- Connects a hose to the oil column of a brazed aluminium cooler core. Each core has two, so 12,000 a year are needed.
- Datum: the core's flat top face. A 23.2 mm hole goes down through 3 mm of clad aluminium sheet into the column; nothing should hang into the oil below that.
- The top face ends in a 16.5 mm radius about the hole.
- The hose fitting is male G 1/2 to ISO 228, sealed by a bonded washer, and needs at least 12 mm of full thread.
- Fittings are tightened to about 40 N·m. The sheet metal below is soft and must not feel that torque.
- Oil at 20 bar and up to 80 °C; proof test at 30 bar.
- The part goes through the core's furnace at about 600 °C.

Two things settle this part: a full-depth thread and a way to hold it against 40 N·m. Hexagon bar, 27 mm across flats, gives the second with no milling. The alloy is 6063, which stays solid at 600 °C and is brazed by the sheet's cladding.

The boss stands 20 mm high. It is bored through at 19.15 mm and tapped 19.4 mm deep, which gives 14 mm of full thread and three pitches for the tap's chamfer. At the flats 3 mm of wall remains outside the thread.

A 23 mm spigot, 3 mm long, fills the hole and ends flush inside. At 30 bar the thrust is 3 × π/4 × 23² = 1,246 N. Over the 195 mm² of the spigot's brazed side, which is 2.7 mm high above its lead chamfer, that is about 6.4 MPa.

The sealing face is turned square to the thread. Chamfered corners leave it 26.6 mm across, slightly under the 28 mm of ISO 1179; a larger hexagon would cure that but crowd the plate's edge.

The part in OpenSCAD (millimetres):

```openscad
// Port boss.

$fn = 96;
eps = 0.01;

BOSS_AF = 27;
BOSS_H = 20;
BOSS_FACE_D = 26.6;
BOSS_CORNERS_D = 30.5;
// G 1/2 to ISO 228, sealed on the top face
PORT_D = 20.955;
PORT_LEAD = 1.814;
PORT_CORE = 19.15;
PORT_MOUTH_D = 21.4;
PORT_THREAD_L = 14 + 3 * PORT_LEAD; // 14 of full thread to ISO 1179, and the tap's chamfer below it
SPIGOT_D = 23;
SPIGOT_L = 3;
SPIGOT_LEAD = 0.3;
BOSS_CHAMFER = (BOSS_CORNERS_D - BOSS_FACE_D) / 2 * tan(30);

module hexagon() {
    translate([0, 0, -eps])
        cylinder(d = BOSS_AF / cos(30), h = BOSS_H + 2 * eps, $fn = 6);
}

module spigot() {
    r = SPIGOT_D / 2;
    rotate_extrude()
        polygon([
            [0, -SPIGOT_L],
            [r - SPIGOT_LEAD, -SPIGOT_L],
            [r, -SPIGOT_L + SPIGOT_LEAD],
            [r, eps],
            [0, eps]
        ]);
}

module blank() {
    face = BOSS_FACE_D / 2;
    corners = BOSS_CORNERS_D / 2;
    rotate_extrude()
        polygon([
            [0, 0],
            [face, 0],
            [corners, BOSS_CHAMFER],
            [corners, BOSS_H - BOSS_CHAMFER],
            [face, BOSS_H],
            [0, BOSS_H]
        ]);
}

// Core bore, thread bore and 90 degree mouth
module port() {
    mouth_depth = (PORT_MOUTH_D - PORT_D) / 2;
    rotate_extrude()
        polygon([
            [0, -SPIGOT_L - eps],
            [PORT_CORE / 2, -SPIGOT_L - eps],
            [PORT_CORE / 2, BOSS_H - PORT_THREAD_L],
            [PORT_D / 2, BOSS_H - PORT_THREAD_L],
            [PORT_D / 2, BOSS_H - mouth_depth],
            [PORT_MOUTH_D / 2 + eps, BOSS_H + eps],
            [0, BOSS_H + eps]
        ]);
}

module boss() {
    difference() {
        union() {
            intersection() {
                blank();
                hexagon();
            }
            spigot();
        }
        port();
    }
}

boss();
```
